At the top of each fixed mast rail a roller guides the moving stage. This part carries that roller. It can only go in after the stage stands in the mast, and must come out again for service.

The rail is a channel, 108 between its flanges, with a web 14 thick. Distances count from the web's inner face. Two 9 mm holes go through the web, 20 behind the roller's axis and 30 above and below it; a cylinder stands outside the web in front of them.

The roller's inner ring has a 30 bore, is 20 wide and starts at 12. Its outer ring, 23 wide from the same plane, turns and must rub on nothing. The stage's rail passes at 38, and its tracks for the roller reach back to 14. A plastic side pad with a 19.8 shank, 8 long, sits on the roller's axis, held by an M6 screw, and fills that gap.

The roller pushes forward or back with up to 12 kN. Make 800 a year.

A welded pin would block the stage's way in, so this one is screwed in from outside through the two holes given.

Two M8 screws should not carry 12 kN in shear. The stub therefore has a 107.5 disc, 10 thick, which fits between the flanges and passes the push straight into them. The screws only resist tipping: 12 kN x 23.5 is 282 N m, and over the 34 from the screws to the disc's rear edge that is 8.3 kN for the pair. Their M8 threads are cut in the disc.

A 40 collar, 2 high, seats the inner ring and keeps the outer one clear of the disc. The 30.01 seat is 20 long. At its root it sees 12 kN x 11.5 / 2,650 mm³ = 52 MPa, which suits C45.

The end has a 20 socket, 8 deep, for the pad's shank, and an M6 thread. The whole is turned from a sawn blank and zinc plated, with the seat masked.

The model, in CadQuery:

```python
"""Top stub. It is screwed into the outer rail once the stage is in."""

import cadquery as cq

OUTER_W = 136
OUTER_WALL = 14
OUTER_X = 356
INNER_X = 304
STUB_SEAT = 20
STUB_SOCKET = (20, 8)
STUB_TAP = 20
TOP_STUB_DISC, TOP_STUB_BOLTS = (OUTER_W - 2 * OUTER_WALL - 0.5, 10), [(20, z) for z in (30, -30)]  # the disc bears on the rail's flanges; its screws stand behind the cylinder
PITCH = {3: 0.5, 4: 0.7, 5: 0.8, 6: 1, 8: 1.25, 10: 1.5, 12: 1.75, 16: 2}


def tapped(body, d, depth):
    """A blind thread in the top face; its core hole runs three pitches deeper."""
    body = body.faces(">Z").workplane(origin=(0, 0, 0)).hole(d, depth)
    return body.faces(">Z").workplane(origin=(0, 0, 0)).hole(round(d - PITCH[d], 1), depth + 3 * PITCH[d])


def roller_stub(steps, edge=0.5):
    """Turned (diameter, length) steps, widest first, with their outer corners chamfered."""
    (d, length), *rest = steps
    stub = cq.Workplane("XY").circle(d / 2).extrude(length).edges("%CIRCLE").chamfer(edge)
    z = length
    for d, length in rest:
        step = cq.Workplane("XY", origin=(0, 0, z)).circle(d / 2).extrude(length)
        stub = stub.union(step.faces(">Z").edges().chamfer(edge))
        z += length
    stub = stub.faces(">Z").workplane(origin=(0, 0, 0)).hole(*STUB_SOCKET)
    return tapped(stub, 6, STUB_TAP)


TOP_STUB = [TOP_STUB_DISC, (40, OUTER_X - OUTER_WALL - INNER_X - STUB_SEAT - TOP_STUB_DISC[1] - 6), (30.01, STUB_SEAT)]

bolts = cq.Workplane("XY").pushPoints(TOP_STUB_BOLTS).circle(8 / 2).extrude(TOP_STUB_DISC[1])

result = roller_stub(TOP_STUB).cut(bolts)
```
